Breakers ride on two belts, with a friction of 0.2, and must halt under a test bridge. A small air cylinder with a 15 mm stroke puts an obstacle in their way, from the side. Design that obstacle; 20 a year.

Heights are below the bridge's underside, distances from the track's middle. The cylinder's rod and a parallel guide bar both end in M5 studs, 21 and 8 mm down, one above the other. The studs reach 10 and 12 mm inward from a plane that lies 60 mm out when the cylinder is back; the bar has a shoulder there, the 5 mm rod has none. A breaker's end passes 39 mm out and must then be clear. Its side face, below the shoulder, spans 30 to 77 mm down.

The studs lie 26 mm downstream of the lift's centre; the breaker's leading face must stop 18 mm downstream. It is 36 mm wide in the direction of travel, weighs 0.2 kg and arrives at 170 mm/s. Its case must not be marked, nor may it tip.

A breaker of 0.2 kg at 170 mm/s brings only 3 mJ, so the case's finish decides the material: acetal, milled as a plain block.

It is 16 mm wide along the track. With the studs 26 mm downstream, its face then lies at 26 − 8 = 18 mm, where the breaker must stop. It is 19 mm long, so when back it stands 41 mm from the middle, 2 mm clear of the breaker. When out, it overlaps the breaker by 13 mm.

It reaches from 2 to 45 mm below the bridge. The upper part holds both studs, and the guide bar keeps it from turning. The lower part catches the case 32 mm above its base, where the breaker would tip only at a friction above 18 / 32 = 0.56.

Both M5 threads are 14 mm deep and blind, so the front stays closed.

CAD program (OpenSCAD, mm):

```openscad
// Stop finger.
//
// x = 0 is its back, 60 mm from the track's middle when the cylinder is back, and x runs toward the middle.
// y = 0 lies on the studs, and y runs upstream; z = 0 is the bridge's underside.

$fn = 96;
eps = 0.01;

M5_PITCH = 0.8;
BREAKER_W = 36;
FINGER_STOP_Y = -26;
FINGER_AXIS_Z = -21;
FINGER_BAR_Z = -8;
STOP_FINGER_L = 19;

finger_w = -2 * FINGER_STOP_Y - BREAKER_W;
finger_bottom = -45;
finger_top = -2;

// A blind thread, drilled three pitches deeper, that ends in the drill's point.
// It runs along +z from the origin.
module tapped(m, pitch, depth) {
    drill_r = (m - pitch) / 2;
    drill_depth = depth + 3 * pitch;
    rotate_extrude()
        polygon([
            [0, -eps],
            [m / 2, -eps],
            [m / 2, depth],
            [drill_r, depth],
            [drill_r, drill_depth],
            [0, drill_depth + drill_r * tan(20)]
        ]);
}

difference() {
    translate([0, -finger_w / 2, finger_bottom])
        cube([STOP_FINGER_L, finger_w, finger_top - finger_bottom]);

    for (z = [FINGER_AXIS_Z, FINGER_BAR_Z])
        translate([0, 0, z])
            rotate([0, 90, 0])
                tapped(5, M5_PITCH, 14);
}
```
